A gearmotor has to stand on a cross bar and turn a lead screw in line with its shaft; this part holds it. From the shaft's axis, the bar's top is 18 mm below. The bar is 15 mm wide and 10 mm thick, and takes M4 x 20 countersunk screws from underneath at 14 mm each side.

The gearbox is 36.8 mm across with its centre 7 mm above the shaft. Its front has a 12 mm boss, 6 mm long, round the shaft, and six M3 threads on a 31 mm circle about the gearbox's centre, two of them level with that centre. A 20 mm coupling begins 13.5 mm in front of the gearbox's face. The torque reaches 3 N m; the screw's thrust is taken elsewhere. It's for an outdoor rover, one a year.

Only torque and the motor's own weight act here, so a plain upright plate will do: 6061-T6, 40 x 45 x 8 mm, milled from a block. It reaches 27 mm above the shaft, so the whole gearbox face is backed.

The boss sits in a 12.1 mm bore, which centres the shaft. Four of the six M3 threads are used, the two pairs above and below the gearbox's centre. With 8 mm of plate and 3 mm of screw head, 2.5 mm is left before the coupling.

The foot is the plate's lower edge, tapped M4 at 14 mm each side. The screws reach 10 mm into threads 11.5 mm deep, and 8 mm of thickness leaves 2 mm of metal each side of them. Their 28 mm spacing turns 3 N m into 107 N, which is little for M4.

The part in build123d (millimetres):

```python
"""Motor plate. The shaft is the z axis, the gearbox seats on z = 0, and the foot lies toward +y."""

import math
from build123d import *

PITCH = {2: 0.4, 3: 0.5, 4: 0.7, 5: 0.8, 6: 1.0, 8: 1.25}
CLEAR = {2: 2.4, 3: 3.4, 4: 4.5, 5: 5.5, 6: 6.6, 8: 8.5}
LEAD_IN = 0.4
SHAFT_OFFSET, MOTOR_PCD, MOTOR_HOLE_ANGLES = 7, 31, (60, 120, 240, 300)
PIVOT_RISE = 18
MOUNT_T, MOUNT_W, MOUNT_H, MOUNT_SCREW_Y = 8, 40, 45, 14
LOW = (Align.CENTER, Align.CENTER, Align.MIN)
SIDES = (-1, 1)


def facing(point, way, across=None):
    """A place whose z axis points that way."""
    return Location(Plane(origin=point, z_dir=way, x_dir=across))


def turned(*profile):
    """A solid of revolution about z through (radius, z) corners."""
    with BuildPart() as part:
        with BuildSketch(Plane.XZ):
            with BuildLine():
                Polyline(*profile, close=True)
            make_face()
        revolve(axis=Axis.Z)
    return part.part


def core(d):
    """Tap drill of a metric thread."""
    return round(d - PITCH[d], 2)


def drilled_depth(d, thread):
    """How deep the tap drill goes under a blind thread."""
    return thread + math.ceil(3 * PITCH[d])


def point_of(d):
    """Height of a 118 degree drill point."""
    return d / 2 / math.tan(math.radians(59))


def tapped(d, thread, depth=None):
    """The room of a blind tapped hole, from the origin down."""
    r, deep = core(d) / 2, depth or drilled_depth(d, thread)
    return turned((0, 0), (d / 2, 0), (d / 2, -thread), (r, -thread), (r, -deep), (0, -deep - point_of(2 * r)))


def seat(d, depth, through=False):
    """The room of a reamed or bored seat with its lead-in, from the origin down."""
    far = [(d / 2, LEAD_IN - depth), (d / 2 + LEAD_IN, -depth)] if through else [(d / 2, -depth)]
    return turned((0, 0), (d / 2 + LEAD_IN, 0), (d / 2, -LEAD_IN), *far, (0, -depth))


def motor_holes():
    """The gearbox screws that are used, from the output shaft."""
    return [(MOTOR_PCD / 2 * math.cos(math.radians(a)), MOTOR_PCD / 2 * math.sin(math.radians(a)) - SHAFT_OFFSET) for a in MOTOR_HOLE_ANGLES]


MOUNT_THREAD = 11.5
MOUNT_BORE = 12.1

with BuildPart() as part:
    with Locations((0, PIVOT_RISE - MOUNT_H / 2)):
        Box(MOUNT_W, MOUNT_H, MOUNT_T, align=LOW)
    with Locations((0, 0, MOUNT_T)):
        add(seat(MOUNT_BORE, MOUNT_T, through=True), mode=Mode.SUBTRACT)
    with Locations(*motor_holes()):
        Hole(CLEAR[3] / 2)
    with Locations(*[facing((s * MOUNT_SCREW_Y, PIVOT_RISE, MOUNT_T / 2), (0, 1, 0)) for s in SIDES]):
        add(tapped(4, MOUNT_THREAD), mode=Mode.SUBTRACT)

result = part.part
```
